Design the main plate of a two-finger robot gripper. It carries the servo and one end of the second finger's axle.

Heights from the cover of the roll joint below, x from the centre line:
- It screws to the side of a 40 mm wide block, whose underside is 3 mm up, by two M3 screws at x = ±15.5, height 7.8. Nothing may touch the cover, which turns relative to the gripper.
- Finger pivots: x = ±13.5, height 52. The servo's output is the one at -13.5; the other is an axle end of 3.96 mm that turns in this plate.
- Servo: case 40.4 x 20 mm, its middle at height 41.9, passing through the plate. Four M4 screws, 10 x 49.5 mm apart round that middle, go through its 2.5 mm ears.
- Finger pads meet at height 106. A bar drawn in by the fingers should centre itself against the plate's end.
- Servo stall: 2 N m.
- Two a year; every gram loads the arm.

The servo screws need thread in the plate itself, so I take 6.35 mm aluminium: an M4 x 8 screw has 5.5 mm left after the ear. At stall each screw takes about 2 / (4 x 0.025) = 20 N, so strength isn't the issue.

One laser-cut outline does nearly everything. The foot is 40 mm wide like the block, starts 3 mm up to clear the cover, and widens to 54 mm, which leaves 3 mm beside the servo's 21 x 41 mm opening. The top edge, at 80 mm, has a V 22 mm wide and 3 mm deep that centres a bar.

Beside the servo a 16 x 26 mm window takes off about 7 g at the far end of the arm, and leaves 7 mm of metal below the axle hole. That hole is reamed to 4 mm for a running fit; the four servo holes are tapped.

CAD program (CadQuery, mm):

```python
"""Servo plate, drawn lying flat: y is the height above the roll joint's cover, and z runs through the plate's thickness."""

import cadquery as cq

PLATE = 6.35
M3_CLEAR = 3.4
FORK_W = 40
FORK_LIFT = 3
FORK_SCREW_X, FORK_SCREW_Z = 15.5, 4.8
FINGER_MODULE = 1.5
FINGER_TEETH = 18
FINGER_X, FINGER_Z = FINGER_MODULE * FINGER_TEETH / 2, 52
CLAW_FRAME_W, CLAW_FRAME_TOP, CLAW_FRAME_R, CLAW_FRAME_WAIST = 54, 80, 4, 13
PALM_W, PALM_DEPTH = 22, 3  # the V into which the hooks draw a bar
CLAW_WINDOW = (16, 26, 30)  # width, height, middle
AXLE_END_D = 4
SERVO_L = 40.4
SERVO_W = 20
SERVO_AXIS = 10.1
SERVO_HOLES = (49.5, 10)
SERVO_Z = FINGER_Z + SERVO_AXIS - SERVO_L / 2
UP = (True, True, False)


def grid_of(w, h, centre=(0, 0)):
    return [(centre[0] + i * w / 2, centre[1] + j * h / 2) for i in (-1, 1) for j in (-1, 1)]


CLAW_FOOT_HOLES = [(side * FORK_SCREW_X, FORK_LIFT + FORK_SCREW_Z) for side in (-1, 1)]
SERVO_SCREWS = grid_of(SERVO_HOLES[1], SERVO_HOLES[0], (-FINGER_X, SERVO_Z))
AXLE_AT = (FINGER_X, FINGER_Z)


def claw_frame():
    foot, head = FORK_W / 2, CLAW_FRAME_W / 2
    palm = (
        cq.Workplane("XY")
        .polyline([(-PALM_W / 2, CLAW_FRAME_TOP), (0, CLAW_FRAME_TOP - PALM_DEPTH), (PALM_W / 2, CLAW_FRAME_TOP)])
        .close()
        .extrude(PLATE)
    )
    window = (
        cq.Workplane("XY")
        .box(CLAW_WINDOW[0], CLAW_WINDOW[1], PLATE, centered=UP)
        .edges("|Z")
        .fillet(CLAW_FRAME_R)
        .translate((FINGER_X, CLAW_WINDOW[2], 0))
    )
    return (
        cq.Workplane("XY")
        .polyline([(-foot, FORK_LIFT), (foot, FORK_LIFT), (head, CLAW_FRAME_WAIST), (head, CLAW_FRAME_TOP), (-head, CLAW_FRAME_TOP),
                   (-head, CLAW_FRAME_WAIST)])
        .close()
        .extrude(PLATE)
        .edges("|Z and >Y")
        .fillet(CLAW_FRAME_R)
        .cut(palm)
        .pushPoints(CLAW_FOOT_HOLES)
        .circle(M3_CLEAR / 2)
        .cutThruAll()
        .pushPoints([AXLE_AT])
        .circle(AXLE_END_D / 2)
        .cutThruAll()
        .cut(window)
    )


plate = (
    claw_frame()
    .pushPoints([(-FINGER_X, SERVO_Z)])
    .rect(SERVO_W + 0.6, SERVO_L + 0.6)  # standard servo case
    .cutThruAll()
    .pushPoints(SERVO_SCREWS)
    .circle(4 / 2)  # tapped M4
    .cutThruAll()
)

result = plate
```
